The body of a hob tap joins a gas rail, a safety valve, a rotary plug and an outlet. Heights are from the safety unit's shoulder, distances from the spindle axis.

- Safety unit: M14 x 1 from below; its 9 mm disc shuts a seat 16.5 mm up.
- Rail: 16 mm tube across the front, 22 mm out, 14 mm up; two M3 clamp screws 11 mm above and below it. A 10.7 mm seal has its floor 10.5 mm from the tube's axis, around a pressed-in 5 mm pin.
- Plug: 5° a side, 10 mm across at 19 mm up; its port is 24 mm up.
- Outlet: M12 x 1 union for 7 mm tube, to the rear, face 30 mm out, 24 mm up.
- Cover: 36 mm up, M3 screws 12.5 mm to front and rear.
- Bypass screw: upright, M4 x 0.5, 16 mm out at 140° anticlockwise from the right, linking plug and outlet.
- Knob loads: 100 N, 2 N m. Tight at 150 mbar.
- 240,000 a year.

Gas tightness after so much drilling asks for dense metal, and 240,000 a year pays for dies. The body is hot forged in brass CW617N, then turned, milled, drilled and tapped.

The dies part in the plane that holds spindle, inlet and outlet, so those bosses need no undercut. The bypass boss stands out at the side, along the pull. The finished body is 36 mm high and 50.5 mm from front to rear.

The front is hollowed to the rail's radius, so the tube seats on metal and the seal's squeeze is fixed. The 2 N m twist puts 80 N on each cover screw, 25 mm apart.

Below the cone a 10.5 mm relief lets the plug run out, so it can bed in without leaving a step. The cone is honed last, over the ports. Two 1.9 mm drillings link the bypass to cone and outlet, and their mouths are plugged with pressed-in balls.

The model, in CadQuery:

```python
"""Tap body, about the spindle's axis, with X to the right and Y to the rear. The safety unit's shoulder lies at z = 10, so each z is 10 more than the height from the shoulder."""

from math import cos, radians, sin, tan
import cadquery as cq

TAP_LOW, SEAT_Z, OUTLET_Z, TAP_TOP, TAP_D, TAP_T = 10, 26.5, 34, 46, 18, 14
RELIEF_Z = 27.5
RELIEF_D = 10.5
CONE_Z = 29
CONE_R = 5
CONE_ANGLE = 5
SADDLE_Y, OUTLET_Y, SEAL_Y, SEAL_D, PASSAGE, OUTLET_D, THROAT_Y = -20.5, 30, -11.5, 10.5, 4.5, 3.5, 8.5
SPIGOT_D = 5
SPIGOT_DEPTH = 3.5
MAGNET_THREAD, MAGNET_TAP, COVER_SCREW, SADDLE_SCREW = (14, 1), 7, 12.5, 11
M3_TAP = 6.2
M3_DRILL = 7.2
HOLLOW_D = 6
BYPASS_R = 16
BYPASS_ANGLE = 140
BYPASS_BOSS = 5
BYPASS_THREAD = (4, 0.5)
BYPASS_BORE = 4.8
BORE_DEPTH, BYPASS_TAP, CHAMBER_DEPTH, NEEDLE_DEPTH, NEEDLE_SEAT = 5.5, 9.2, 11.1, 13.6, 1.5
CROSS_D = 1.9
CROSS_IN = OUTLET_Z + 1.5
CROSS_OUT = OUTLET_Z - 1.2
CROSS_PAD = 2
RAIL_D = 16
RAIL_Z = 24
RAIL_OFFSET = 22
SOCKET_D = 7.1
UNION, UNION_TAP, UNION_SEAT, UNION_SOCKET = (12, 1), 8.5, 10, 16  # depths from the port's face
M3 = (3, 0.5)
POINT = tan(radians(31))  # slope of a drill's point
OLIVE_CONE = 60
CONE_MOUTH = 9.2
OLIVE_SLOPE, CONE_DEPTH = tan(radians(OLIVE_CONE / 2)), UNION_SEAT + (UNION[0] - UNION[1] - CONE_MOUTH) / 2 * POINT


def turned(profile):
    """A solid of revolution about Z, from (radius, z) corners."""
    return cq.Workplane("XZ").polyline(profile).close().revolve(360, (0, 0, 0), (0, 1, 0))


def rod(d, z0, z1):
    return cq.Workplane("XY", origin=(0, 0, z0)).circle(d / 2).extrude(z1 - z0)


def drilled(d, depth):
    """A drilled hole from z = 0 downward, with its point."""
    return turned([(0, 0), (d / 2, 0), (d / 2, -depth), (0, -depth - d / 2 * POINT)])


def tapped(size, tap, depth):
    """A tapped hole from z = 0 downward; size is the thread's diameter and pitch."""
    return rod(size[0], -tap, 0).union(drilled(size[0] - size[1], depth))


def polar(r, angle):
    return r * cos(radians(angle)), r * sin(radians(angle))


def facing(x, y, z, way):
    return cq.Location(cq.Plane((x, y, z), normal=way))


REAR = (0, 1, 0)
FRONT = (0, -1, 0)


def olive_cone(z):
    """Its mouth lies at z, and it narrows downward."""
    return turned([(0, z), (CONE_MOUTH / 2, z), (0, z - CONE_MOUTH / 2 / OLIVE_SLOPE)])


def union_port(depth):
    """The M12 x 1 port of a feed tube, from z = 0 downward, and its passage to that depth."""
    return (
        tapped(UNION, UNION_TAP, UNION_SEAT)
        .union(olive_cone(-CONE_DEPTH))
        .union(drilled(SOCKET_D, UNION_SOCKET))
        .union(drilled(PASSAGE, depth))
    )


def cone_d(z):
    return 2 * (CONE_R + (z - CONE_Z) * tan(radians(CONE_ANGLE)))


def bypass_place():
    return polar(BYPASS_R, BYPASS_ANGLE)


def tap_forging(stock=0.8):
    """Parted in the plane of spindle, inlet and outlet."""
    low, top, front, end = TAP_LOW - stock, TAP_TOP + stock, SADDLE_Y - stock, OUTLET_Y + stock
    x, y = bypass_place()
    corners = [
        (front - 0.4, low - 0.4),
        (0, low - 0.4),
        (0, OUTLET_Z),
        (COVER_SCREW + 5, OUTLET_Z),
        (COVER_SCREW + 5, top + 0.4),
        (front - 0.4, top + 0.4),
    ]
    web = (
        cq.Workplane("YZ")
        .placeSketch(cq.Sketch().polygon([*corners, corners[0]]).vertices().fillet(2))
        .extrude(TAP_T / 2, taper=4)
        .faces(">X")
        .edges()
        .fillet(1)
        .mirror("YZ", union=True)
    )
    barrel = turned([(0, low - 0.8), (TAP_D / 2, low), (TAP_D / 2, top), (0, top + 0.8)])
    outlet = turned([(0, 0), (8.5, 0), (8.5, end), (0, end + 0.6)])
    # the boss of the bypass screw, padded in front over the slanted drilling
    boss = (
        cq.Workplane(cq.Plane((0, y - CROSS_PAD / 2, (top + 1.2 + CONE_Z) / 2), REAR, (-1, 0, 0)))
        .rect(2 * BYPASS_BOSS + 1.6 + CROSS_PAD, top + 1.2 - CONE_Z)
        .extrude(BYPASS_BOSS - x, taper=3)
        .faces("<X")
        .edges("|Z")
        .fillet(BYPASS_BOSS - 0.6)
    )
    return web.union(barrel).union(outlet.val().moved(facing(0, 0, OUTLET_Z, REAR))).union(boss)


def cross_holes():
    """Mouth and depth of the two drillings of the bypass: from the cone to above the needle's seat, and from below it to the outlet. A ball plugs each."""
    x, y = bypass_place()
    return [
        (facing(x, y, z, (*polar(1, angle), 0)) * cq.Location((0, 0, BYPASS_BOSS)), BYPASS_BOSS + reach)
        for z, angle, reach in ((CROSS_IN, BYPASS_ANGLE, BYPASS_R - 4), (CROSS_OUT, 180, -x - 0.6))
    ]


def cone_profile():
    """The plug's seat from the top down, and the relief into which the plug runs out."""
    return [(cone_d(TAP_TOP) / 2, TAP_TOP), (CONE_R, CONE_Z), (RELIEF_D / 2, CONE_Z - 0.7), (RELIEF_D / 2, RELIEF_Z)]


envelope = cq.Workplane("XY", origin=(0, (SADDLE_Y + OUTLET_Y) / 2, TAP_LOW)).box(
    3 * TAP_D, OUTLET_Y - SADDLE_Y, TAP_TOP - TAP_LOW, centered=(True, True, False)
)
body = (
    tap_forging()
    .intersect(envelope)
    .cut(turned([(0, TAP_TOP), *cone_profile(), (0, RELIEF_Z)]))
    .cut(rod(HOLLOW_D, SEAT_Z, RELIEF_Z))
    .cut(rod(MAGNET_THREAD[0], TAP_LOW, TAP_LOW + MAGNET_TAP))
    .cut(rod(MAGNET_THREAD[0] - MAGNET_THREAD[1], TAP_LOW, SEAT_Z))
)

port = facing(0, OUTLET_Y, OUTLET_Z, REAR)
for tool in (union_port(OUTLET_Y - THROAT_Y), drilled(OUTLET_D, OUTLET_Y - 3)):
    body = body.cut(tool.val().moved(port))

bypass = cq.Location((*bypass_place(), TAP_TOP))
for tool in (
    drilled(BYPASS_BORE, BORE_DEPTH),
    tapped(BYPASS_THREAD, BYPASS_TAP, CHAMBER_DEPTH),
    drilled(NEEDLE_SEAT, NEEDLE_DEPTH),
):
    body = body.cut(tool.val().moved(bypass))

for mouth, depth in cross_holes():
    body = body.cut(drilled(CROSS_D, depth + 1).val().moved(mouth * cq.Location((0, 0, 1))))

rail = cq.Workplane("YZ", origin=(0, -RAIL_OFFSET, RAIL_Z)).circle(RAIL_D / 2).extrude(TAP_D, both=True)
body = body.cut(rail)

inlet = facing(0, 0, RAIL_Z, FRONT)
for tool in (
    rod(SEAL_D, -SEAL_Y, RAIL_OFFSET),
    rod(SPIGOT_D, -SEAL_Y - SPIGOT_DEPTH, RAIL_OFFSET),
    rod(PASSAGE, 0, RAIL_OFFSET),
):
    body = body.cut(tool.val().moved(inlet))

screws = [facing(0, SADDLE_Y, RAIL_Z + s * SADDLE_SCREW, FRONT) for s in (-1, 1)]
screws += [cq.Location((0, s * COVER_SCREW, TAP_TOP)) for s in (-1, 1)]
for screw in screws:
    body = body.cut(tapped(M3, M3_TAP, M3_DRILL).val().moved(screw))

result = body
```
